A drone's camera ball tilts in a fork that rolls about a fore-and-aft axis. This is the fork's main half. Origin: the ball's centre; x left, y aft, z up.

- Ball: 90 mm in diameter, flats at x ±22. A 5 mm peg, 3.6 long, stands on the left flat at 28 radius, upright when level. It must stop just past 20° up and 90° down.
- Tilt motor: 28 × 13, on the x axis, left of the ball; four M2 screws on 6 radius.
- The removable right arm bolts on at x −22.6, with screws at y 45, z ±27.
- Roll bearing 25 × 37 × 7 at y 63; lip seal for a 25 shaft at y 56 to 60.
- Roll motor's face at y 72, four M2 threads on 9.5 radius.
- Fixed housing from y 55; surrounding bore 95. A ridge in it, at 41 radius, stops the roll.
- Four 2 mm leads pass along the roll axis.
- Torque 0.15 N·m; sea spray; 20 a year.

Forces are small: 0.15 N·m at the 41 mm stop is under 4 N. Shape decides, so the yoke is sintered in PA12 and its outside painted. Only the hub needs accuracy; it is milled to 24.9 mm, which leaves the bearing's adhesive its 0.1 mm.

The body is 90 mm in diameter, 2.5 mm clear of the bore round it, and is hollowed to leave 0.6 mm round the ball. The left arm has a 29.5 mm pocket for the tilt motor. The right side ends in a flat face, so the ball can be put in from there before the arm closes it.

A 7 mm bore takes the leads through the hub, and a groove leads them to both arms. Four long M2 screws pass through the hub into the roll motor. The bore and the screw holes would let spray past the lip seal, so sealant is gunned round the leads and the screws are bedded in it.

The stops are part of the piece: a 6 mm peg on the back for roll, and an arc groove 6.2 mm wide for the ball's peg. They keep the leads from winding up when power is off.

The model, in FreeCAD:

```python
"""Yoke."""

import math
import FreeCAD as App
import Part
from FreeCAD import Vector

SIDES = (1, -1)  # left, right
FIT = 0.1  # adhesive on a face or in a machined seat
BALL_R = 45
BALL_HALF = 22
BALL_GAP = 0.6
YOKE_BACK = 54
HUB_END = 72
ARM_SCREW = (45, 27)
ROLL_BEARING = (37, 25, 7)
HUB_BORE = 7
TILT_DOWN = 90
TILT_UP = 20
OVERRUN = 5
ROLL_PEG = (41, 6, 4)
TILT_PEG = (28, 5, 3.6)
ROLL_MOTOR = (35, 20, 9.5)
TILT_MOTOR = (28, 13, 6)
CLEAR = {2: 2.4, 2.2: 2.6, 2.9: 3.3, 3: 3.4, 4: 4.5, 5: 5.5, 6: 6.6}
PILOT = {2.2: 1.7, 2.9: 2.3}  # thread-forming screws in PA12


def rod(start, end, d):
    way = Vector(*end) - Vector(*start)
    return Part.makeCylinder(d / 2, way.Length, Vector(*start), way)


def block(xs, ys, zs):
    return Part.makeBox(*(abs(b - a) for a, b in (xs, ys, zs)), Vector(min(xs), min(ys), min(zs)))


def turned(*edges):
    """A solid of revolution about y from the edges of a closed profile in XY."""
    return Part.Face(Part.Wire(edges)).revolve(Vector(0, 0, 0), Vector(0, 1, 0), 360)


def ring_of(radius, count, start=0.0):
    angles = [math.radians(start + 360 * k / count) for k in range(count)]
    return [(radius * math.cos(a), radius * math.sin(a)) for a in angles]


CHEEK = BALL_HALF + BALL_GAP
TILT_SCREWS, ROLL_SCREWS = ring_of(TILT_MOTOR[2], 4, 45), ring_of(ROLL_MOTOR[2], 4, 45)
TILT_BASE = BALL_HALF + TILT_MOTOR[1]


def yoke_body():
    low, side = Vector(0, -BALL_R, 0), Vector(-BALL_R, 0, 0)
    middle = Vector(-BALL_R * math.sqrt(0.5), -BALL_R * math.sqrt(0.5), 0)
    back = Part.makePolygon([side, Vector(-BALL_R, YOKE_BACK, 0), Vector(0, YOKE_BACK, 0), low])
    body = turned(Part.Arc(low, middle, side).toShape(), *back.Edges)
    body = body.common(block((-CHEEK, 60), (-60, 60), (-60, 60)))
    body = body.cut(rod((-CHEEK, 0, 0), (CHEEK, 0, 0), 2 * (BALL_R + BALL_GAP)))
    body = body.cut(block((-CHEEK, CHEEK), (-60, 22), (-60, 60)))
    body = body.cut(block((-36, 32), (BALL_R - 1, YOKE_BACK - 2), (-2.5, 2.5)))  # cable groove
    body = body.cut(block((CHEEK, 36), (19, BALL_R + 1), (-19, 19)))  # pocket in the arm
    return body.removeSplitter()


(screw_y, screw_z), hub = ARM_SCREW, (ROLL_BEARING[1] - FIT) / 2
(roll_r, roll_d, roll_l), (tilt_r, tilt_d, tilt_l) = ROLL_PEG, TILT_PEG

hub_profile = [(0, YOKE_BACK), (hub, YOKE_BACK), (hub, HUB_END - 0.8), (hub - 0.8, HUB_END), (0, HUB_END), (0, YOKE_BACK)]
yoke = yoke_body().fuse(turned(*Part.makePolygon([Vector(x, y, 0) for x, y in hub_profile]).Edges))
yoke = yoke.removeSplitter()

yoke = yoke.cut(rod((0, BALL_R - 1, 0), (0, HUB_END, 0), HUB_BORE))
yoke = yoke.cut(rod((0, BALL_R - 1, 0), (0, YOKE_BACK + 4, 0), 12))
for x, z in ROLL_SCREWS:
    yoke = yoke.cut(rod((x, BALL_R - 1, z), (x, HUB_END, z), CLEAR[2]))
    yoke = yoke.cut(rod((x, BALL_R - 3, z), (x, HUB_END - 17, z), 4.2))

yoke = yoke.cut(rod((CHEEK, 0, 0), (TILT_BASE, 0, 0), TILT_MOTOR[0] + 1.5))
yoke = yoke.cut(block((CHEEK, TILT_BASE), (0, 20), (-2.5, 2.5)))
for y, z in TILT_SCREWS:
    yoke = yoke.cut(rod((CHEEK, y, z), (60, y, z), CLEAR[2]))
    yoke = yoke.cut(rod((TILT_BASE + 3, y, z), (60, y, z), 4.2))

for side in SIDES:
    yoke = yoke.cut(rod((-CHEEK, screw_y, side * screw_z), (10 - CHEEK, screw_y, side * screw_z), PILOT[2.9]))

yoke = yoke.fuse(rod((0, YOKE_BACK, roll_r), (0, YOKE_BACK + roll_l, roll_r), roll_d))  # roll stop peg


def on_cheek(radius, angle, along=0.0):
    """A point on the cheek at a radius and angle, moved along the tangent."""
    a = math.radians(angle)
    return Vector(CHEEK, radius * math.cos(a) - along * math.sin(a), radius * math.sin(a) + along * math.cos(a))


# the ball's peg stops in the ends of this groove
first, last = 90 - TILT_UP - OVERRUN, 90 + TILT_DOWN + OVERRUN
half = tilt_d / 2 + BALL_GAP
inner, outer, mid = tilt_r - half, tilt_r + half, (first + last) / 2
groove = Part.Wire([
    Part.Arc(on_cheek(outer, first), on_cheek(outer, mid), on_cheek(outer, last)).toShape(),
    Part.Arc(on_cheek(outer, last), on_cheek(tilt_r, last, half), on_cheek(inner, last)).toShape(),
    Part.Arc(on_cheek(inner, last), on_cheek(inner, mid), on_cheek(inner, first)).toShape(),
    Part.Arc(on_cheek(inner, first), on_cheek(tilt_r, first, -half), on_cheek(outer, first)).toShape(),
])
yoke = yoke.cut(Part.Face(groove).extrude(Vector(tilt_l, 0, 0)))

result = yoke.removeSplitter()
Part.show(result)
```
